- Carries one long edge of a milling machine's table and gives its screws something to hold in.
- Datum: x = 0 at the table's middle, z = 0 at the floor.
- Below: seven steel cross tubes, each 50 wide, tops at z 725, centred at x -2108, -1392, -719, -46, 627, 1300 and 1973.
- Above: the table, underside at z 750, from x -2000 to 2000. M8 screws come down through it at x ±160, ±1000 and ±1840 and end 19 below its underside.
- Load: this edge's share of 900 kg spread over the table, 0.42 N per mm of length.
- Indoors, with chips and dust.
- 24 a year.

The gap between tubes and table is 25, so a standard 50 x 25 flat of S235 fills it without machining. It is sawn to 4,133 long: from the outer edge of the first tube to the table's right edge. That carries the table's left end, which hangs between two tubes.

The longest span is 716. Taken as a simple beam, 0.42 x 716² / 8 = 27 Nm; at a screw hole the section modulus is 42 x 25² / 6 = 4,375 mm³, so the stress is 6 MPa. The sag is about 0.1 mm at most, and less because the bar runs on over its neighbours.

The six M8 holes are tapped right through, so the screws can't bottom and chips fall out below. They are tapped after the bar is welded to the tubes, because weld shrinkage over 4 m would move holes made earlier.

The model, in CadQuery:

```python
"""Outer runner. Here x = 0 is the bar's own middle, which lies at x -66.5 in the brief, and z = 0 is its underside, 725 above the floor."""

import cadquery as cq

TABLE_L = 4000
RUNNER = (50, 25)
SUPPORT = (50, 150, 4)
SUPPORT_XS = [-2108, *(-1392 + 673 * k for k in range(6))]
OUTER_RUNNER_X = (SUPPORT_XS[0] - SUPPORT[0] / 2, TABLE_L / 2)
TABLE_SCREW_XS = (-840, 0, 840)
SIDES = (-1, 1)


def row(values, across=0):
    return [(v, across) for v in values]


def mid(span):
    return (span[0] + span[1]) / 2


def size(span):
    return span[1] - span[0]


span = OUTER_RUNNER_X

runner = (
    cq.Workplane("XY")
    .box(size(span), *RUNNER, centered=(True, True, False))
    .faces(">Z")
    .workplane(origin=(0, 0, 0))
    .pushPoints(row(s * TABLE_L / 4 + x - mid(span) for s in SIDES for x in TABLE_SCREW_XS))
    .hole(8)
)

result = runner
```
